- Closes an opening in the round base of a palletizing robot and holds the plugs for its cables and air.
- The base drum has an inside radius of 350 mm. The opening spans 30° of arc, from 20 to 130 mm above the floor flange; the drum wall is 165 mm high.
- Datum: top of the floor flange, on the opening's centre line, seen from outside with x to the right and y up.
- Two heavy connectors stand upright at (-55, 75) and (20, 75). The body behind each is 28 wide and 60 high; four M4 x 10 screws sit at 32 x 83, under a 4 mm flange.
- Air coupling, M16 x 1.5, at (72, 50). Earth screw, M6, at (72, 110).
- Plugs are pushed in and pulled by hand, in fertilizer dust.
- 300 a year.

The connectors need a flat seat, but the drum is round. A flat plate 200 mm wide fits inside as a chord: its outer face stands √(350² - 100²) = 335 mm from the axis, where its edges meet the drum wall. The opening is 181 mm wide at that wall, so the plate laps it by about 9 mm a side. At 150 mm high it stands on the floor flange and laps the opening by 20 mm above and below. It can be welded along its foot and both upright edges. Above the opening a gap of up to 15 mm stays between the flat plate and the curved drum, and must be sealed against dust.

It is laser-cut from 6 mm S235, which welds to the base. The thickness gives the M4 screws one and a half diameters of thread, so no nuts are needed inside the drum. The air coupling and earth screw have threads in the plate too.

The two windows are 34 x 66 mm, 3 mm clear of the connector bodies all round, with 4 mm corner radii.

The model, in CadQuery:

```python
"""Connector plate."""

import cadquery as cq

INLET_W, INLET_H, INLET_T = 200, 150, 6
SOCKETS, AIR_INLET = [(-55, 75), (20, 75)], (72, 50)  # 18 of room between the locking levers
SOCKET_HOLES = [(u, v) for u in (-41.5, 41.5) for v in (-16, 16)]  # Han 10 B bulkhead housing
INLET_EARTH = (72, 110)

windows = (
    cq.Workplane("XY")
    .pushPoints(SOCKETS)
    .rect(34, 66)
    .extrude(INLET_T)
    .edges("|Z")
    .fillet(4)
)

result = (
    cq.Workplane("XY")
    .box(INLET_W, INLET_H, INLET_T, centered=(True, False, False))
    .cut(windows)
    .faces(">Z")
    .workplane(origin=(0, 0, INLET_T))
    .pushPoints([(x + v, y + u) for x, y in SOCKETS for u, v in SOCKET_HOLES])
    .hole(4)
    .pushPoints([AIR_INLET])
    .hole(16)
    .pushPoints([INLET_EARTH])
    .hole(6)
)
```
